Each corner post of a machine fence must be held to the concrete by this part, outside the fence. Datum: the post bracket's outer face, at the floor. At two posts the bracket is a channel with 92 mm between its flanges, which reach 56 mm out; its inside bends have a 4 mm radius. At the other two it is a flat bar, 100 wide and 15 thick. The same part serves both. It takes two M12 floor anchors, which are drilled through it in place. A person leans outward on the post with 300 N at 1,330 mm. Nothing may reach further out than 150 mm. That makes 200 a year.

Leaning gives 300 x 1.33 = 399 N m at the floor, and the lug pivots on its outer end. A long lug keeps the anchors' pull low: at 116 mm, with the first anchor 28 mm out, its lever is 88 mm and the pull 4.5 kN even if it works alone.

The lug is a 12 mm plate of S235, 91 mm wide to fit between the flanges, laser cut and welded on. At 92 mm it would have no play there, and a bent channel can come out half a millimetre narrow. Corners of 6 mm radius clear the bends. The anchor holes are 13.5 mm, at 28 and 94 mm.

The worst section is at the first hole, on the posts without flanges: 399,000 / (77.5 x 12² / 6) = 215 N/mm². That is below the steel's 235 but close, so nothing thinner will do. Where flanges stand beside it, they stiffen that section.

On the flat bar the weld carries the whole 399 N m. Its pull is at the underside, where the floor leaves no room for a fillet, and a fillet on top alone would tear open from its root. So the lower edge that meets the bracket has a 6 mm bevel at 45°, which is filled with weld and ground flush, besides the fillet on top. The filled seam is 79 mm long and its middle lies 9 mm below the lug's top, so it bears 399,000 / 9 / (6 x 79) = 94 N/mm².

CAD program (CadQuery, mm):

```python
"""Fence lug. At the two posts with a channel it fills the bracket, whose flanges are welded to it as gussets."""

import cadquery as cq

CLEAR = {3: 3.4, 4: 4.5, 5: 5.5, 6: 6.6, 8: 9, 10: 11, 12: 13.5}  # ISO 273, medium
POST_W = 100
BRACKET_T = 4
FOOT_PLAY, FOOT_BEVEL = 1, 6  # between the channel's flanges; of the lower edge that meets the bracket
POST_FOOT, POST_ANCHORS = (POST_W - 2 * BRACKET_T - FOOT_PLAY, 116, 12), (28, 94)

wide, long, thick = POST_FOOT

# the bevel is filled with weld and ground flush, as the floor leaves no room for a fillet
bevel = (
    cq.Workplane("YZ")
    .polyline([(-1, -1), (FOOT_BEVEL + 1, -1), (-1, FOOT_BEVEL + 1)])
    .close()
    .extrude(wide, both=True)
)

lug = (
    cq.Workplane("XY")
    .box(wide, long, thick, centered=(True, False, False))
    .edges("|Z")
    .fillet(6)
    .cut(bevel)
    .faces(">Z")
    .workplane(origin=(0, 0, thick))
    .pushPoints([(0, y) for y in POST_ANCHORS])
    .hole(CLEAR[12])  # for two M12 floor anchors
)

result = lug
```
